- Head shell of a talking toy robot. Origin: the upright axis at table level; x to its left, y to the rear; mm.
- Stands on the body's rear wall: outer radius 51.3 at z 71.5, narrowing upward by 1.8°. The seam dips to z 66 round a 13.6 knob.
- In front the arms' slot stays open up to z 82.5. Its round ends, R11, are centred 6.5° behind the x axis. This room includes a trim, 4.5 wide all round the arms' opening, whose upper half is bonded to the shell.
- Held by 2.6 × 8 screws from two body posts at (±33.4, 27.1), z 112.
- Carries a camera holder at (±26.5, -27) and a speaker holder at (±24, 27), both at z 112, and a light guide at (0, -19.5) and (0, 12.5), z 140.
- Eye bezel: level axis at z 106, barrel 38.3, flange 40.6. Behind, at the same height, a 36 speaker must be heard.
- Three light rings, up to 13.6 across, at x -17, 0, 17, y -3.5.
- A child leans on the crown at y -13.5 with 50 N.
- Top below z 165. 50,000 a year.

Eye, camera, speaker and buttons all hang from this shell, so I make it one ABS moulding with a 2 mm wall and all its bosses inside. They point down, along the draw. The outside carries on the body's 1.8° cone, which serves as draft, and closes in a 46 mm shoulder and a flatter crown at 152.7 mm.

The parting follows the rim. Eye and grille face sideways, so each gets a slide. The eye opening is 38.4 mm, with a seat 1.1 mm deep for the flange. The grille has 37 through holes of 2.1 mm, and two rings of blind dimples carry the pattern outward.

Support starts at the slot's ends, about 17 mm behind the axis. The 50 N therefore act 30 mm ahead of it, and the post screws 10 mm behind it: 50 × 30 / 10 / 2 = 75 N each, with 6 mm of screw in the boss. Short ribs at the light guide's two bosses keep the guide from rocking. The crown between the button openings still needs a load test.

CAD program (build123d, mm):

```python
"""Head dome."""

import functools
import math
from build123d import *

WALL = 2
DRAFT, FIT_DRAFT = 0.8, 0.55  # of walls, and of bores and journals
BOSS_D = 5.6  # screw boss
PILOT_D = 2.1
OVERALL_H, BUTTON_PROUD = 153, 0.3
HEIGHT, BODY_R, TAPER = OVERALL_H - BUTTON_PROUD, 52.5, 1.8
DOME_R, CROWN_ANGLE = 46, 22
CREASE_Z = 33.5  # the widest line
BAND_HI = 48
SEAM_Z, SLOT_HALF = 71.5, 11  # the slot's middle, and its half height with the trim
SLOT_END = 6.5  # degrees behind the x axis at which the slot's round ends are centred
SLOT_LO, SLOT_HI = SEAM_Z - SLOT_HALF, SEAM_Z + SLOT_HALF
TRIM_IN_R = 45.4
KNOB_Z = 66
KNOB_D = 13.6
KNOB_FROM = 47.1
KNOB_FLANGE_D, KNOB_FLANGE_T = 15.6, 1.2  # traps the knob behind the shells
DIP_TOP, DIP_FOOT = 17.5, 9.5  # half widths of the seam's dip at the knob
EYE_Z = 106
EYE_R = 20.3
EYE_SINK = 1.1
BEZEL_R = 19.1
BEZEL_BACK = 34
GRILLE_R, GRILLE_HOLE = 18.7, 2.1
GRILLE_HOLES = [(3.2, 6), (6.5, 12), (9.8, 18)]  # radius, count
GRILLE_DIMPLES = [(12.8, 24, 2.1), (16, 24, 1.3)]  # radius, count, diameter
SPEAKER_FRONT = 40
CAMERA_EAR_X, SPEAKER_EAR_X, EAR_Y, EAR_Z = 26.5, 24, 27, 112  # where the camera and speaker holders are screwed to the dome
BUTTON_PITCH = 17
BUTTON_Y = -3.5
RING_D = 13.4
BUTTON_XS = (-BUTTON_PITCH, 0, BUTTON_PITCH)
GUIDE_Z, GUIDE_T = 137.5, 2.5
GUIDE_EARS = [(0, BUTTON_Y - 16), (0, BUTTON_Y + 16)]
HEAD_POST_AT = (43, 39)
HEAD_POST_TOP = 112
FLOOR_SCREW_AT = (43, 74.5)  # radius and angle
CABLE_WAY_AT = (43.7, 57.5)


def sin(a):
    return math.sin(math.radians(a))


def cos(a):
    return math.cos(math.radians(a))


def tan(a):
    return math.tan(math.radians(a))


def polar(r, a, start=(0, 0)):
    return (start[0] + r * cos(a), start[1] + r * sin(a))


def wall_r(z):
    return BODY_R - (z - CREASE_Z) * tan(TAPER)


CROWN_MORE = (wall_r(HEIGHT - DOME_R) - DOME_R / cos(TAPER)) / (sin(CROWN_ANGLE) - (1 - cos(CROWN_ANGLE)) * tan(TAPER))
CROWN_CENTRE = (0, HEIGHT - DOME_R - CROWN_MORE)
DOME_CENTRE = polar(CROWN_MORE, 90 - CROWN_ANGLE, CROWN_CENTRE)
HOLDER_EARS = [(s * x, t * EAR_Y) for x, t in ((CAMERA_EAR_X, -1), (SPEAKER_EAR_X, 1)) for s in (1, -1)]
HEAD_POSTS, FLOOR_SCREWS, CABLE_WAYS = ([polar(r, a), polar(r, 180 - a)] for r, a in (HEAD_POST_AT, FLOOR_SCREW_AT, CABLE_WAY_AT))
EYE = Plane((0, 0, EYE_Z), x_dir=(1, 0, 0), z_dir=(0, -1, 0))
GRILLE = Plane((0, 0, EYE_Z), x_dir=(-1, 0, 0), z_dir=(0, 1, 0))
UP = (Align.CENTER, Align.CENTER, Align.MIN)
CUT = Mode.SUBTRACT
FAR = 130


def drum(z0, z1, d, mode=Mode.ADD):
    """A straight round from z0 to z1, at the current places."""
    with Locations((0, 0, min(z0, z1))):
        Cylinder(d / 2, abs(z1 - z0), align=UP, mode=mode)


def frustum(z0, z1, d0, d1, mode=Mode.ADD):
    (z0, d0), (z1, d1) = sorted([(z0, d0), (z1, d1)])
    with Locations((0, 0, z0)):
        Cone(d0 / 2, d1 / 2, z1 - z0, align=UP, mode=mode)


def post(root, tip, d, mode=Mode.ADD):
    """A drafted boss or core pin, d across at its tip."""
    frustum(root, tip, d + 2 * abs(tip - root) * tan(DRAFT), d, mode)


def fit(wide, narrow, d, mode=Mode.ADD):
    """A bore or journal with the least draft, d across at its wide end."""
    frustum(wide, narrow, d, d - 2 * abs(wide - narrow) * tan(FIT_DRAFT), mode)


def pilot(mouth, end):
    """The hole for a tapping screw, with its lead-in."""
    fit(mouth, end, PILOT_D, CUT)
    frustum(mouth, mouth + math.copysign(0.3, end - mouth), PILOT_D + 0.6, PILOT_D, CUT)


def rib(at, size, root, tip, mode=Mode.ADD, turn=0):
    """A drafted block, of that size at its root."""
    with BuildSketch(Plane((*at, root), x_dir=(cos(turn), sin(turn), 0), z_dir=(0, 0, tip - root))) as outline:
        Rectangle(*size)
    extrude(outline.sketch, abs(tip - root), taper=DRAFT, mode=mode)


def block(x0, x1, y0, y1, z0, z1, mode=Mode.ADD):
    with Locations(((x0 + x1) / 2, (y0 + y1) / 2, (z0 + z1) / 2)):
        Box(abs(x1 - x0), abs(y1 - y0), abs(z1 - z0), mode=mode)


def ceiling(at):
    """The height of the dome's inside over a screw boss."""
    return DOME_CENTRE[1] + math.sqrt((DOME_R - WALL) ** 2 - (math.hypot(*at) + PILOT_D / 2 - DOME_CENTRE[0]) ** 2)


@functools.cache
def skin(inset=0.0):
    """Body and head as one solid, from the waist band up."""
    r = DOME_R - inset
    with BuildPart() as solid:
        with BuildSketch(Plane.XZ):
            with BuildLine():
                Polyline((0, HEIGHT - inset), (0, BAND_HI), (wall_r(BAND_HI) - inset / cos(TAPER), BAND_HI), polar(r, TAPER, DOME_CENTRE))
                CenterArc(DOME_CENTRE, r, TAPER, 90 - CROWN_ANGLE - TAPER)
                CenterArc(CROWN_CENTRE, r + CROWN_MORE, 90 - CROWN_ANGLE, CROWN_ANGLE)
            make_face()
        revolve(axis=Axis.Z)
    return solid.part


def slot_end(side):
    """The plane square to the radius on which a round end of the slot is centred; its x points to the rear."""
    return Plane((0, 0, SEAM_Z), x_dir=(-side * sin(SLOT_END), cos(SLOT_END), 0), z_dir=(side * cos(SLOT_END), sin(SLOT_END), 0))


@functools.cache
def slot():
    """The room of the arms' slot with its trim."""
    with BuildPart() as room:
        block(-FAR, FAR, -FAR, -SLOT_HALF, SLOT_LO, SLOT_HI)
        for side in (1, -1):
            with BuildSketch(slot_end(side)):
                with Locations((-FAR / 4, 0)):
                    SlotCenterToCenter(FAR / 2, 2 * SLOT_HALF)
            extrude(amount=FAR)
    return room.part


@functools.cache
def under_seam():
    """All that lies under the seam between head and body, which dips to the knob."""
    with BuildPart() as room:
        block(-FAR, FAR, -FAR, FAR, 0, SEAM_Z)
        with BuildSketch(Plane.XZ.offset(-FAR)):
            with BuildLine():
                middle = ((DIP_TOP + DIP_FOOT) / 2, (SEAM_Z + KNOB_Z) / 2)
                TangentArc((DIP_TOP, SEAM_Z), middle, tangent=(-1, 0))
                TangentArc((DIP_FOOT, KNOB_Z), middle, tangent=(1, 0))
                mirror(about=Plane.YZ)
                Line((-DIP_FOOT, KNOB_Z), (DIP_FOOT, KNOB_Z))
                Line((-DIP_TOP, SEAM_Z), (DIP_TOP, SEAM_Z))
            make_face()
        extrude(amount=FAR - TRIM_IN_R + 3, mode=CUT)
    return room.part


@functools.cache
def knob_hole():
    with BuildPart() as room:
        with Locations(Location((0, 0, KNOB_Z), (-90, 0, 0))):
            drum(TRIM_IN_R - 3, FAR, KNOB_D + 0.6)
            drum(TRIM_IN_R - 3, KNOB_FROM + KNOB_FLANGE_T + 0.3, KNOB_FLANGE_D + 0.6)
    return room.part


DOME_BOSSES = [(at, HEAD_POST_TOP) for at in HEAD_POSTS] + [(at, EAR_Z) for at in HOLDER_EARS] + [(at, GUIDE_Z + GUIDE_T) for at in GUIDE_EARS]

with BuildPart() as dents:
    with Locations(EYE):
        drum(BEZEL_BACK, BODY_R, 2 * EYE_R + 0.2)
    with Locations(GRILLE):
        for r, count, d in GRILLE_DIMPLES:
            with PolarLocations(r, count):
                drum(SPEAKER_FRONT, BODY_R, d)
    add(skin(EYE_SINK), mode=CUT)
with BuildPart() as groove:
    with Locations(GRILLE):
        drum(SPEAKER_FRONT, BODY_R, 2 * GRILLE_R + 0.6)
        drum(SPEAKER_FRONT, BODY_R, 2 * GRILLE_R - 0.6, CUT)
    add(skin(0.3), mode=CUT)
with BuildPart() as room:
    add(skin(WALL))
    for at, tip in DOME_BOSSES:
        with Locations(at):
            post(HEIGHT, tip, BOSS_D - 0.4, CUT)
    for at in GUIDE_EARS:  # these keep the light guide from rocking
        rib(at, (16, 1.5), HEIGHT, GUIDE_Z + GUIDE_T, CUT)
with BuildPart() as dome:
    add(skin())
    for opening in (room.part, under_seam(), slot(), knob_hole()):
        add(opening, mode=CUT)
    for at, tip in DOME_BOSSES:
        with Locations(at):
            pilot(tip, ceiling(at))
    with Locations(*[(x, BUTTON_Y) for x in BUTTON_XS]):
        drum(GUIDE_Z, HEIGHT, RING_D + 0.3, CUT)
    with Locations(EYE):
        drum(BEZEL_BACK, BODY_R, 2 * BEZEL_R + 0.2, CUT)
    with Locations(GRILLE):
        drum(SPEAKER_FRONT, BODY_R, GRILLE_HOLE, CUT)
        for r, count in GRILLE_HOLES:
            with PolarLocations(r, count):
                drum(SPEAKER_FRONT, BODY_R, GRILLE_HOLE, CUT)
    add(dents.part, mode=CUT)
    add(groove.part, mode=CUT)

result = dome.part
```
